Cable bundles inside our robot's castings need something to hold their clamps away from the walls. There are six such places in each robot, so 240 a year, and one piece should serve them all. At one of them the cables are simply tied on, without a clamp.

Measure from the casting's flat seat. Each seat has an M16 hole with at least 20 mm of thread. The clamps are bought, with an M6 stud 10 mm long, and must sit 92, 140 or 220 mm above the seat, depending on the place. Each has to point a set way, toward its bundle. In the tightest place the opposite wall is 256 mm away.

A twisting bundle can pull sideways with 200 N at the highest clamp, many times a day. Fitters reach in through small windows, often with one hand. Some grease gets everywhere.

One post with three clamp heights covers all six places, which keeps 240 pieces a year to a single drawing.

It is turned from drawn 42CrMo4 bar, 22 mm in diameter. It stands 232 mm above the seat, and is 252 mm long with its stud. That leaves 24 mm to the opposite wall in the tightest place. An M16 stud, 20 mm long, is part of the post, and the 22 mm shoulder seats on the casting.

A 13 mm relief, 4 mm wide, lets the thread run out so that the shoulder closes fully. It is also the thinnest section: 200 N × 224 mm = 45 Nm, or about 210 MPa if the shoulder carried nothing. That is why the post is alloy steel. Sharp corners in the relief would raise this about 2.3 times, to some 480 MPa. Even quenched and tempered bar endures only about 400 MPa when the pull changes sides many times a day. So both corners have a radius of 1 mm, which brings the peak down to about 360 MPa, and the bar is ordered quenched and tempered.

The first thread below the relief is sharper still, and cannot be rounded. On its 13.5 mm root the same 45 Nm make about 185 MPa, and a thread's notch raises that about 3 times, to some 550 MPa. Only a tight shoulder spares it, by taking most of the pull. The shoulder bears on a ring of 16 x 20.4 mm, which needs about 11 kN to stay closed all round. So the post must be tightened with 50 Nm, which gives about 13 kN at a friction of 0.2.

Three M6 cross holes go right through, at 92, 140 and 220 mm. A thin bar in a free hole screws the post in, but the hole takes only a 5 mm bar, which would bend long before 50 Nm. For the last turn a hexagon 19 mm across, which just fits into the 22 mm round, is milled between the two upper holes, 180 to 194 mm above the seat, so that a spanner can grip. By itself the post comes tight at a chance angle, and the holes can stand up to 90 degrees off the clamp's way. Shim rings of 16 x 22 mm under the shoulder bring them round: the fitter first tightens the post without thread locker, and then adds 0.1 mm for each 18 degrees that the holes have gone too far. 1 mm, half the thread's pitch, is the most that is needed; it lifts the clamp by as much, and still leaves 23 mm to the opposite wall in the tightest place. The clamp holds its bundle to one side of the post, so a pull can also unscrew it: the stud goes in with thread locker, on degreased threads. The clamp's stud then screws into the hole at its height.

CAD program (OpenSCAD, mm):

```openscad
// Long cable post.

$fn = 96;
eps = 0.5;

LEAD_IN = 0.8;
POST = 22;
POST_THREAD = 16;
POST_STUD = 20;
POST_RELIEF = [13, 4, 1];  // the relief's third number is its corners' radius
LONG_POST = 232;
SPANNER_FLATS = [19, 180, 194];  // across the hexagon, and the heights between which it is milled
POST_HOLES = [92, 140, 220];
CLAMP_STUD = 6;

function arc(x, y, r, from, to, n = 24) =
    [for (i = [0:n]) let (a = from + (to - from) * i / n) [x + r * cos(a), y + r * sin(a)]];

// The round post on its stud, with a lead-in on each edge and a relief under the shoulder.
module turned(length) {
    d = POST_RELIEF[0];
    width = POST_RELIEF[1];
    corner = POST_RELIEF[2];
    rotate_extrude()
        polygon(concat(
            [
                [0, -POST_STUD],
                [POST_THREAD / 2 - LEAD_IN, -POST_STUD],
                [POST_THREAD / 2, -POST_STUD + LEAD_IN],
                [POST_THREAD / 2, -width]
            ],
            arc(d / 2 + corner, -width + corner, corner, 270, 180),
            arc(d / 2 + corner, -corner, corner, 180, 90),
            [
                [POST / 2 - LEAD_IN, 0],
                [POST / 2, LEAD_IN],
                [POST / 2, length - LEAD_IN],
                [POST / 2 - LEAD_IN, length],
                [0, length]
            ]
        ));
}

// Cross holes for the tommy bar, and then for a clamp's stud.
module post_holes() {
    for (z = POST_HOLES)
        translate([0, 0, z])
            rotate([0, 90, 0])
                cylinder(d = CLAMP_STUD, h = POST + 2 * eps, center = true);
}

// What is milled off the round, so that a hexagon is left.
module spanner_flats(across, z0, z1) {
    translate([0, 0, z0])
        difference() {
            cylinder(d = POST + 2, h = z1 - z0);
            translate([0, 0, -eps])
                cylinder(d = across / cos(30), h = z1 - z0 + 2 * eps, $fn = 6);
        }
}

difference() {
    turned(LONG_POST);
    spanner_flats(SPANNER_FLATS[0], SPANNER_FLATS[1], SPANNER_FLATS[2]);
    post_holes();
}
```
